Design the beam that carries the two front casters of a 600 kg rack-carrying robot and lets them follow the floor. It swings by 3 degrees each way about a lengthwise pin 80 mm above the floor, on the robot's centreline. The pin's bushes sit in a tube of 40 mm outside diameter, which is welded to your part.

The casters stand 150 mm to each side. Each bolts under a pad 90 x 90 x 10 mm whose underside is 100 mm above the floor; the pads are welded to the beam too. Each caster has twin wheels, 75 mm in diameter and 54 mm wide together, which trail its swivel by 22 mm.

Rubber buffers 48.5 mm from the centre have their tops at 46 mm. Steel stops 68 mm out, with tops at 43.7 mm, must meet the beam at 3 degrees. An electronics tray hangs at 152 mm. Braking loads each caster with 2.3 kN. One per robot, 1,500 a year.

The beam is a lever loaded mainly in its own plane, so one upright plate suits it: S355, 15 mm thick, laser-cut, with tube and pads welded on. No bending or machining is needed before welding.

The underside is flat at 47.5 mm out to 78 mm each side. That leaves 1.5 mm over the buffers and brings the same edge down on the steel stops at 3 degrees.

Outside the stops the edge climbs steeply to clear the casters, then steps from 100 to 110 mm so that each pad tucks into a corner and can be welded on two sides.

The weakest section is above the pad's inner edge, about 18 mm deep. There 2.3 kN at 45 mm gives 104 N m, or about 130 MPa in bending even if the pad adds nothing. The wheels' trail of 22 mm adds 51 N m of twist, or about 57 MPa in shear. Together they come to about 160 MPa, under half of the steel's yield of 355 MPa. The top edge peaks at about 130 mm near there and falls to 112 at the middle, well under the tray. The hole for the tube is 40.2 mm, a loose fit for welding.

The part in build123d (millimetres):

```python
"""Cross beam, drawn lying flat: x runs across the robot from its centreline, y is the height above the floor, z the plate's thickness."""

from build123d import *

BEAM_STOP_AT = 68
ARM_T = 15  # thickness of the beam's plate
PIVOT_Z = 80
ARM_UNDER = 47.5
HUB_D = 40
FRONT_CASTER_Y = 150
CASTER_H = 100
CASTER_PLATE = 90
CASTER_PAD_T = 10
WELD_FIT = 0.2
ORIGIN = [(0, 0)]
ON_BASE = (Align.CENTER, Align.CENTER, Align.MIN)


def boss(diameter, z0, z1, spots=ORIGIN, mode=Mode.ADD):
    with Locations(*[(x, y, z0) for x, y in spots]):
        Cylinder(diameter / 2, z1 - z0, align=ON_BASE, mode=mode)


def bore(diameter, z0, z1, spots=ORIGIN):
    boss(diameter, z0, z1, spots, Mode.SUBTRACT)


def outline(*corners, radius=0):
    """A polygon whose corners are rounded by radius, or by their own third number."""
    with BuildSketch() as sketch:
        Polygon(*[c[:2] for c in corners], align=None)
        for x, y, *own in corners:
            if r := own[0] if own else radius:
                fillet(sketch.vertices().sort_by_distance((x, y, 0))[0], r)
    return sketch.sketch


def both_ways(half):
    """The corners of a half outline, followed by their mirror image across x = 0."""
    return [*half, *[(-x, *rest) for x, *rest in reversed(half)]]


PAD_TOP = CASTER_H + CASTER_PAD_T

pad = FRONT_CASTER_Y - CASTER_PLATE / 2
with BuildPart() as beam:
    extrude(outline(*both_ways([
        (BEAM_STOP_AT + 10, ARM_UNDER, 5), (pad - 10, CASTER_H, 8), (pad, CASTER_H), (pad, PAD_TOP), (pad + 70, PAD_TOP), (pad + 70, PAD_TOP + 8, 4),
        (pad - 15, PAD_TOP + 20, 30), (30, PIVOT_Z + 32, 30)])), ARM_T)
    bore(HUB_D + WELD_FIT, 0, ARM_T, [(0, PIVOT_Z)])

result = beam.part
```
